A rail cart's wheel bearings sit in round housings, and this piece carries one housing in the 12 mm side wall of a girder, which has a 373 mm opening round the axle and a 140 mm slot from there down, by which the 110 mm shaft is lifted in. The housing has a spigot of 204.8 mm and a 268 mm flange that must bear flat, and is held by six M16 bolts on a 119 mm radius, at 50 degree steps from 35 degrees below the horizontal. It pushes up with 215 kN and along the axle with 30 kN; the four pieces of one axle must line up although the welded frame distorts, and 80 are needed a year.

Lining up after distortion settles the process. The piece is cut from 30 mm S355 plate with its bore left small and welded into the wall. Only then are the four of an axle bored to 205 and spot-faced in line, and the bolt holes tapped from a jig in the bore.

A milled shoulder leaves a 370 spigot, 21 deep, under a 400 flange 9 thick. The flange lies on the wall with a lap of 13.5, so the weld doesn't have to set the depth, and the spigot has 1.5 of room all round.

The spot face is 272 across and 3 deep, just over the housing's flange. It leaves 27 of thickness for the threads. The load presses on the upper half of the bore: 215 kN over 205 x 26 mm is 40 MPa. The lower side can therefore be open, and the wall's 140 slot carries on through it. Five small holes hold the plate while the shoulder is milled.

The model, in FreeCAD:

```python
"""Boss."""

import math
import FreeCAD as App
import Part
from FreeCAD import Vector

PLATE = 12
HEAVY = 30
GIRDER_W = 256
SHOULDER = 15
BOSS_D, BOSS_BORE, BOSS_Z, SLOT_W = 400, 205, (GIRDER_W - PLATE - HEAVY) / 2, 140
BOSS_SPIGOT = (BOSS_D - 2 * SHOULDER, GIRDER_W / 2 - BOSS_Z)
SPOT_FACE = (272, 3)
LEAD, FIXTURE_D = 1, 6.6


def polar(r, angle):
    return r * math.cos(math.radians(angle)), r * math.sin(math.radians(angle))


HOUSING_BOLTS = [polar(119, -35 + 50 * k) for k in range(6)]  # none over the slot, which clocks the housing
BOSS_FIXTURE = [polar(170, 60 * k - 30) for k in range(5)]


def holes(points, d):
    return [Part.makeCylinder(d / 2, HEAVY, Vector(x, y, 0)) for x, y in points]


def section(points):
    """Half a section through a round piece, as (radius, z)."""
    # drawn on the -Y side, so that the seam falls in the slot
    edge = [Vector(0, -r, z) for r, z in points]
    return Part.Face(Part.makePolygon(edge + edge[:1]))


spot_z = HEAVY - SPOT_FACE[1]
boss = section([
    (BOSS_BORE / 2, 0),
    (BOSS_SPIGOT[0] / 2, 0),
    (BOSS_SPIGOT[0] / 2, BOSS_SPIGOT[1]),
    (BOSS_D / 2, BOSS_SPIGOT[1]),
    (BOSS_D / 2, HEAVY),
    (SPOT_FACE[0] / 2, HEAVY),
    (SPOT_FACE[0] / 2, spot_z),
    (BOSS_BORE / 2 + LEAD, spot_z),
    (BOSS_BORE / 2, spot_z - LEAD),
]).revolve(Vector(0, 0, 0), Vector(0, 0, 1), 360)

slot = Part.makeBox(SLOT_W, BOSS_D, HEAVY, Vector(-SLOT_W / 2, -BOSS_D, 0))
boss = boss.cut(slot)
boss = boss.cut(holes(HOUSING_BOLTS, 16) + holes(BOSS_FIXTURE, FIXTURE_D))

result = boss.removeSplitter()
Part.show(result)
```
